Between a small motor and its gears, one part must hold the first gear centres true. Origin: the motor's axis. Angles are counter-clockwise, seen from the gears, from the x direction.

| Neighbour | Interface |
|---|---|
| Motor face | boss 4.7 mm, 1.5 mm high; M2 threads at radius 5 mm, 30 and 210 degrees |
| Gear axle | ground dowel, 1.2 mm, at radius 5.25 mm, 171 degrees; must not turn |
| Frame post | turned spigot, 2.03 mm, 1 mm long, at radius 5.7 mm, -20 degrees; shoulder 3 mm |
| Case | round room, 16.2 mm, between two walls 5.05 mm above and below the axis, parallel to x |

The case's walls must keep the gear frame from turning. A gear wheel runs 2.8 mm from the motor's face, over the screw heads (1.6 mm high). Tooth forces stay under 5 N. Light grease is present. Yearly need: 20,000.

What matters here is position, not strength: tooth forces are under 5 N. A flat brass C260 blank is stamped, and its holes are then reamed.

The centre hole is 4.72 mm, 0.02 mm over the motor's boss, so the boss sets the gear centres. The screws only clamp, through 2.2 mm clearance holes. The dowel is pressed into 1.18 mm and the post's spigot into 2.00 mm.

Thickness is 1 mm. It matches the spigot, and with 1.6 mm screw heads it leaves 0.2 mm under the gear wheel.

The outline is a 15.8 mm circle with flats 9.6 mm apart. The flats lie 0.25 mm from each wall of the case, which stops the frame from turning. The narrowest web, between a hole and the edge, is 1.2 mm. That is more than the thickness, so the holes can be punched without tearing out.

CAD program (FreeCAD, mm):

```python
"""Motor plate."""

import math

import FreeCAD as App
import Part
from FreeCAD import Vector

LIGHT_PRESS = 0.02
MOTOR_BOSS_D = 4.7
MOTOR_HOLE_R = 5
MOTOR_HOLE_ANGLE = 30
MODULE = 0.3
PINION_TEETH, WHEEL_TEETH = 10, 25  # in both stages, 6.25:1 in all
CENTRES, LAY_ANGLE, POST_R, POST_ANGLE = MODULE * (PINION_TEETH + WHEEL_TEETH) / 2, 171, 5.7, -20
FRAME_D = 15.8
FRAME_FLATS = 9.6
FRAME_T = 1
FRAME_SCREW_HOLE = 2.2
SPIGOT_D = 2
AXLE_D = 1.2
AXLE_HOLE = AXLE_D - LIGHT_PRESS
MOTOR_PLATE_BORE = MOTOR_BOSS_D + 0.02


def polar(radius, angle):
    return Vector(radius * math.cos(math.radians(angle)), radius * math.sin(math.radians(angle)), 0)


def flatted(d, flats):
    r, y = d / 2, flats / 2
    x = math.sqrt(r**2 - y**2)
    right = Part.Arc(Vector(x, -y, 0), Vector(r, 0, 0), Vector(x, y, 0))
    top = Part.LineSegment(Vector(x, y, 0), Vector(-x, y, 0))
    left = Part.Arc(Vector(-x, y, 0), Vector(-r, 0, 0), Vector(-x, -y, 0))
    bottom = Part.LineSegment(Vector(-x, -y, 0), Vector(x, -y, 0))
    return Part.Face(Part.Wire([side.toShape() for side in (right, top, left, bottom)]))


def hole(d, spot):
    return Part.makeCylinder(d / 2, FRAME_T, spot)


MOTOR_HOLES = [polar(MOTOR_HOLE_R, MOTOR_HOLE_ANGLE + turn) for turn in (0, 180)]
LAY, POST = polar(CENTRES, LAY_ANGLE), polar(POST_R, POST_ANGLE)
centre_d = MOTOR_PLATE_BORE
screw_holes = MOTOR_HOLES

plate = flatted(FRAME_D, FRAME_FLATS).extrude(Vector(0, 0, FRAME_T))
corners = [e for e in plate.Edges if abs(e.CenterOfMass.z - FRAME_T / 2) < 1e-6]
plate = plate.makeFillet(1, corners)

holes = [hole(centre_d, Vector(0, 0, 0)), hole(AXLE_HOLE, LAY), hole(SPIGOT_D, POST)]
holes += [hole(FRAME_SCREW_HOLE, spot) for spot in screw_holes]
for cutter in holes:
    plate = plate.cut(cutter)

result = plate
Part.show(result)
```
